Job: tell an optical switch that a syringe pusher has reached the top of its travel. Datum: the pusher's top face, on the syringe's centre plane and the line of the fixing screws; x right, y back, z up, in mm.

- Two M3 cap screws, heads 5.5 across, already hold the pusher at x 8 and 14.5. They can hold this part as well.
- The switch's slot is 3.2 wide, centred on x 22. Its floor is at y −5.75 and its open side at y 2.
- At the end of travel the light beam is at z 11.8. It must be broken before that.
- A guide rail passes with its face at y −7.25.
- No load; 70 mm of travel at 5 mm/s.
- 150 needed a year.

The two pusher screws are in the right place, so the flag is a small L clamped under their heads and needs no fixing of its own. It is 1.5 mm DC01, laser cut, bent once and zinc plated; steel is opaque and stiff enough at this size.

The foot runs from x 4 to the bend, with two 3.4 mm holes. The bend starts at x 19.75, 2.5 mm beyond the nearer screw head. The upright blade is then centred on x 22, with 0.85 mm of air on each side in the slot.

The blade is 14 mm high, so it breaks the beam 2.2 mm before the end of travel. Its width of 7.5 mm reaches to y −3.75. That is 2 mm short of the slot's floor and 3.5 mm clear of the rail.

The model, in CadQuery:

```python
"""Plunger flag."""

import cadquery as cq

SHEET = 1.5
TURN = 2 * SHEET
SLIDE_T = 7.5
SLIDE_EDGE = 4
PUSHER_SCREW_X = (8, 14.5)
TOP_SENSOR_X = 22
FLAG_H = 14
CLEAR = {2: 2.4, 2.5: 2.9, 3: 3.4, 4: 4.5, 5: 5.5, 6: 6.4}


def make_plunger_flag():
    """Held by the pusher's screws"""
    left, root, y = SLIDE_EDGE, TOP_SENSOR_X + SHEET / 2 - TURN, SLIDE_T / 2
    face = root + TURN
    flag = (
        cq.Workplane("XZ")
        .moveTo(left, 0)
        .lineTo(root, 0)
        .tangentArcPoint((face, TURN), relative=False)
        .lineTo(face, FLAG_H)
        .lineTo(face - SHEET, FLAG_H)
        .lineTo(face - SHEET, TURN)
        .tangentArcPoint((root, SHEET), relative=False)
        .lineTo(left, SHEET)
        .close()
        .extrude(y, both=True)
    )
    holes = (
        cq.Workplane("XY")
        .pushPoints([(x, 0) for x in PUSHER_SCREW_X])
        .circle(CLEAR[3] / 2)
        .extrude(SHEET)
    )
    return flag.cut(holes)


result = make_plunger_flag()
```
